Hot sprues swing close below a small rotary wrist on a picker arm. A cover must protect the wrist's underside and the lower 20 mm of its front.

Datum: the turning axis at the housing's underside.

- The aluminium housing is 80 mm wide and 52 high. Its front face is 18 mm ahead of the axis and its back 30 mm behind. The lower front edge has a 3 mm chamfer.
- Two M3 threads, 6 deep, are in the front face, 31 mm to each side and 16 mm up.
- A 12 mm shaft comes out of the underside on the axis and turns 90 degrees.
- The gripper on that shaft begins 3 mm below the housing.
- The cover rides on the arm at 1.5 m/s and should add little mass.
- 500 a year.

Only 3 mm separates housing and gripper, so the cover has to be thin sheet. At 1.5 mm it takes half the gap and leaves 1.5 mm for the turning gripper. Aluminium 5052 bends without cracking and stays light; it is laser-cut, bent once and anodised.

One L shape covers both faces. The inside bend radius is 3 mm, which clears the housing's chamfered edge, so the sheet lies flat on front and underside. The width is 78 mm, 1 mm short of the housing on each side.

The upper front needs no cover. A window 56 mm wide is cut there, open at the top, and leaves the lower 26 mm closed. A 16 mm hole gives the shaft 2 mm all round. Two 3.4 mm holes take the M3 screws; the underside needs none, as the bend holds it.

CAD program (build123d, mm):

```python
"""Wrist hood. The origin is on the turning axis at the housing's top, 52 mm above the brief's datum; the front looks to -X."""

from build123d import *

NZ = (0, 0, -1)
LOW = (Align.CENTER, Align.CENTER, Align.MIN)
WRIST_X, WRIST_HALF, WRIST_H, WRIST_EDGE = (-18, 30), 40, 52, 3
WRIST_BUSH = (12, 24, 13)
HOOD_T, HOOD_HALF, HOOD_WINDOW, HOOD_SCREWS = 1.5, WRIST_HALF - 1, (56, 26), [(-31, -36), (31, -36)]


def facing(at, way):
    """A place whose z points that way."""
    return Location(Plane(origin=tuple(at), z_dir=way))


def rod(d, length, at, way, mode=Mode.ADD):
    with Locations(facing(at, way)):
        Cylinder(d / 2, length, align=LOW, mode=mode)


def folded(line, thickness, radius, plane):
    """The section of a bent sheet whose middle follows the line."""
    with BuildSketch(plane) as shape:
        with BuildLine():
            FilletPolyline(*line, radius=radius + thickness / 2)
        trace(line_width=thickness)
    return shape.sketch


front, low = WRIST_X[0] - HOOD_T / 2, -WRIST_H - HOOD_T / 2
with BuildPart() as hood:
    extrude(folded([(front, 0), (front, low), (WRIST_X[1], low)], HOOD_T, WRIST_EDGE, Plane.XZ), HOOD_HALF, both=True)
    with BuildSketch(Plane.YZ.offset(front)):
        RectangleRounded(HOOD_WINDOW[0], 2 * HOOD_WINDOW[1], 4)
        with Locations(*HOOD_SCREWS):
            Circle(1.7)
    extrude(amount=HOOD_T, both=True, mode=Mode.SUBTRACT)
    rod(WRIST_BUSH[0] + 4, 2 * HOOD_T, (0, 0, -WRIST_H), NZ, Mode.SUBTRACT)

result = hood.part
```
